The centre of a stool's five-legged base holds the gas lift and joins the legs. The lift's foot is a cone, 50 mm across at the top, tapering 1:20 over 50 mm, and must hold by wedging alone yet come out for service. Measured from the cone's lower end, five flat-oval steel legs, 40 mm wide and 20 high, meet the hub with their axes 28 mm up, spaced at 72 degrees and their roots mitred to one another; a cover leaves a 58 mm opening round the hub's foot. The column brings down 1,200 N, up to 200 mm off its axis, and the finished base is chromed. We need 3,000 a year.

The hub has to grip a standard cone and give five legs something to be welded to. I turn it from S355, which welds well, 57 mm across and 50 high, so it passes the cover's opening with 0.5 mm all round.

The bore follows the lift's 1:20 taper and is 0.01 mm under its size, so the cone sinks in until it grips. That leaves a wall of 3.5 mm at the top and 4.8 at the foot. Welding the legs on pulls so thin a wall out of true by more than 0.01 mm, so the bore is first turned 0.5 mm narrower, then reamed to the drawn taper after welding and before plating. Even without friction, 1,200 N wedges outward with 1,200/0.025 = 48 kN. Over 7,650 mm² of cone that is 6.3 MPa, or about 45 MPa of hoop stress in the thin end. At 200 mm off the axis, the load also tilts the cone with 240 N·m. Over 50 mm of length that presses sideways with up to 6 × 240,000/50² = 576 N/mm at the ends, which adds about 576/(2 × 3.5) = 82 MPa in the thin wall. The sum, some 127 MPa, is well below the 355 MPa at which the steel yields.

The upper edges have 0.5 mm chamfers, which lead the lift in. The cone is masked during plating, because chrome there would change the fit.

CAD program (OpenSCAD, mm):

```openscad
// Hub.

$fn = 360;

TUBE_D = 50;
TAPER = 1 / 20;
FOOT_CONE = 50;
CONE_GRIP = 0.01;  // once a sitter has driven the cone home
HUB_BORE = TUBE_D - CONE_GRIP;
HUB_D = 57;
CHAMFER = 0.5;

module hub() {
    rotate_extrude()
        polygon([
            [(HUB_BORE - TAPER * FOOT_CONE) / 2, 0],
            [HUB_D / 2, 0],
            [HUB_D / 2, FOOT_CONE - CHAMFER],
            [HUB_D / 2 - CHAMFER, FOOT_CONE],
            [HUB_BORE / 2 + CHAMFER, FOOT_CONE],  // for the 50 mm foot cone of a DIN 4550 lift
            [(HUB_BORE - TAPER * CHAMFER) / 2, FOOT_CONE - CHAMFER]
        ]);
}

hub();
```
